Design the output shaft of a strain wave gear: 8 N m peak, both ways, slow, in grease. Datum is its front end, z to the rear. From the front it meets:

- a clamp hub, bore 12 mm, z 0 to 15, with a 4 x 4 x 12 key centred at z 7.5;
- a seal for a 14 mm shaft, its lip at z 42.5;
- two bearings of 15 mm bore, at z 49 to 56 and z 68 to 77, with a loose spacer sleeve between them, all to be held together lengthwise;
- the gear's flexible cup, seated at z 88.5: bore 11, boss 2.4 mm thick and 23 mm across, six M4 screws on a 17 mm circle reaching 5.1 mm past the boss; behind the boss, a 2.5 mm clamp plate with an 8 mm bore.

The shaft goes in from the rear, through the bearings; the seal is pushed on last, from the front. The cup must run true to the bearings within 0.01 mm. Behind the rear bearing there is room of 27 mm diameter. 400 a year.

Since the shaft enters from the rear, its diameters step down toward the front: 15, 14 and 12 mm. A cone from 12 to 14 mm opens the seal's lip without cutting it.

It is turned from 42CrMo4. Bearing seats, seal track and the 11 mm pilot are ground between centres, which gives the 0.01 mm. Between the seats it is relieved to 14.9 mm, so the rear bearing slides easily over that part.

The bearings and spacer are held between a 19 mm shoulder at z 77 and a circlip at z 49.

A 24 mm flange carries the cup. Its M4 threads are 6.5 mm deep. At peak torque each screw must hold 8 N m / 8.5 mm / 6 = 157 N by friction, or 1.6 kN of pull at 0.1. A 7.9 mm stub centres the clamp plate.

The keyway leaves at least a 9.5 mm round core; in torsion that sees 48 MPa.

The part in build123d (millimetres):

```python
"""Output shaft. z = 0 is the front end."""

import functools
import math
from build123d import *

PITCH = {2: 0.4, 2.5: 0.45, 3: 0.5, 4: 0.7, 5: 0.8}
TAP_DEPTH = {2.5: 6, 3: 7, 4: 7}
DRILL_POINT = 140
LEAD_IN = 0.5
SHORT_LEAD_IN = 0.3
HUB_L = 13.5
SHAFT_END_D = 12
KEY_W, KEY_L = 4, 12  # DIN 6885 A
KEY_DEPTH = 2.5
KEY_AT = -6
CUP_AT = 28.4
FLOOR_T = 7.6
FLEX_PILOT = 11
FLEX_PCD, FLEX_SCREWS = 17, 6
FLEX_TO_SPLINE = 17.7  # the middle of the set's 17.5 to 17.9
FLEX_CLAMP_BORE = 8
HOUSING_AT = CUP_AT + FLOOR_T
SUPPORT_BORE = 15
SUPPORT_W = 9
SUPPORT_Z = 18.5
STEADY_W = 7
SPACER_L = 12
STEADY_Z = SUPPORT_Z - SPACER_L - STEADY_W
SHAFT_CLIP_D, SHAFT_CLIP_T = 14.3, 1  # DIN 471 for a shaft of 15
CLIP_PLAY = 0.1
SPLINE_Z = 56.7  # seat of the gear's circular spline, from the front face of the gear housing
SPLINE_AT = HOUSING_AT + SPLINE_Z
FLEX_AT = SPLINE_AT - FLEX_TO_SPLINE
SUPPORT_AT = HOUSING_AT + SUPPORT_Z
STEADY_AT = HOUSING_AT + STEADY_Z
SHAFT_AT = -HUB_L
SHAFT_END_L, SHAFT_CONE_L = 17, 3
SHAFT_NECK_D = 14
SHAFT_RELIEF_D = 14.9  # between the two seats
SHAFT_SHOULDER_D, SHAFT_SHOULDER_L = 19, 2
SHAFT_FLANGE_D = 24
SHAFT_PILOT_L, SHAFT_STUB_L = 2.2, 2.4
SHAFT_CENTRE_D = 3
SHAFT_PLAY = 0.02
STUB_PLAY = 0.1
SEAT_D = SUPPORT_BORE + 0.01  # tight in the bearings
FLEX_TAP_DEPTH = 6.5


def circle_of(count, pcd, start=0.0):
    """Points evenly spaced on a pitch circle."""
    turns = [math.radians(start + 360 * k / count) for k in range(count)]
    return [(pcd / 2 * math.cos(a), pcd / 2 * math.sin(a)) for a in turns]


def on_face(points, z, way=1):
    """Places on the face at z, which looks to +z (way 1) or to -z (way -1)."""
    return [Location((x, y, z), (0 if way > 0 else 180, 0, 0)) for x, y in points]


def chamfered(corners):
    """An outline from corners (u, v) and (u, v, chamfer)."""
    points = []
    for k, (u, v, *size) in enumerate(corners):
        if not size:
            points.append((u, v))
            continue
        for other in (corners[k - 1], corners[(k + 1) % len(corners)]):
            share = size[0] / math.dist((u, v), other[:2])
            points.append((u + (other[0] - u) * share, v + (other[1] - v) * share))
    return points


def half_section(corners):
    """The sketch of a round piece, from corners (radius, z) and (radius, z, chamfer)."""
    with BuildSketch(Plane.XZ) as section:
        with BuildLine():
            Polyline(chamfered(corners), close=True)
        make_face()
    return section.sketch


def drill_depth(d, depth):
    """How deep the full diameter of a tap drill goes."""
    return depth + 3 * PITCH[d]


def point_length(d):
    return d / 2 / math.tan(math.radians(DRILL_POINT / 2))


@functools.cache
def tapped(d, depth=None):
    """A blind tapped hole that runs down from z = 0."""
    depth = depth or TAP_DEPTH[d]
    core, deep = d - PITCH[d], drill_depth(d, depth)
    with BuildPart() as hole:
        revolve(half_section([(0, 0), (0, -deep - point_length(core)), (core / 2, -deep), (core / 2, -depth), (d / 2, -depth), (d / 2, 0)]), Axis.Z)
    return hole.part


FLEX_HOLES = circle_of(FLEX_SCREWS, FLEX_PCD)
SEAT_Z = SUPPORT_AT - SHAFT_AT
FLANGE_Z = FLEX_AT - SHAFT_AT
STEADY_SEAT_Z = STEADY_AT - SHAFT_AT
SHAFT_L = FLANGE_Z + SHAFT_PILOT_L + SHAFT_STUB_L
CENTRE_DEPTH = SHAFT_CENTRE_D / 2 / math.tan(math.radians(30))

end, neck, seat, relief = (SHAFT_END_D - SHAFT_PLAY) / 2, SHAFT_NECK_D / 2, SEAT_D / 2, SHAFT_RELIEF_D / 2
pilot, stub = FLEX_PILOT / 2, (FLEX_CLAMP_BORE - STUB_PLAY) / 2
groove, shoulder, pilot_end = STEADY_SEAT_Z - SHAFT_CLIP_T - CLIP_PLAY, SEAT_Z + SUPPORT_W, FLANGE_Z + SHAFT_PILOT_L
with BuildPart() as shaft:
    revolve(half_section([
        (0, CENTRE_DEPTH), (SHAFT_CENTRE_D / 2, 0), (end, 0, LEAD_IN), (end, SHAFT_END_L),
        (neck, SHAFT_END_L + SHAFT_CONE_L), (neck, groove - 3), (seat, groove - 2), (seat, groove), (SHAFT_CLIP_D / 2, groove),
        (SHAFT_CLIP_D / 2, STEADY_SEAT_Z), (seat, STEADY_SEAT_Z), (seat, STEADY_SEAT_Z + STEADY_W), (relief, STEADY_SEAT_Z + STEADY_W),
        (relief, SEAT_Z - 1), (seat, SEAT_Z), (seat, shoulder), (SHAFT_SHOULDER_D / 2, shoulder),
        (SHAFT_SHOULDER_D / 2, shoulder + SHAFT_SHOULDER_L), (SHAFT_FLANGE_D / 2, shoulder + SHAFT_SHOULDER_L, LEAD_IN),
        (SHAFT_FLANGE_D / 2, FLANGE_Z), (pilot, FLANGE_Z), (pilot, pilot_end, SHORT_LEAD_IN), (stub, pilot_end),
        (stub, SHAFT_L, LEAD_IN), (SHAFT_CENTRE_D / 2, SHAFT_L), (0, SHAFT_L - CENTRE_DEPTH)]), Axis.Z)
    with BuildSketch(Plane((SHAFT_END_D / 2 - KEY_DEPTH, 0, KEY_AT - SHAFT_AT), x_dir=(0, 0, 1), z_dir=(1, 0, 0))):
        SlotOverall(KEY_L, KEY_W)
    extrude(amount=KEY_W, mode=Mode.SUBTRACT)
    with Locations(on_face(FLEX_HOLES, FLANGE_Z)):
        add(tapped(4, FLEX_TAP_DEPTH), mode=Mode.SUBTRACT)

result = shaft.part
```
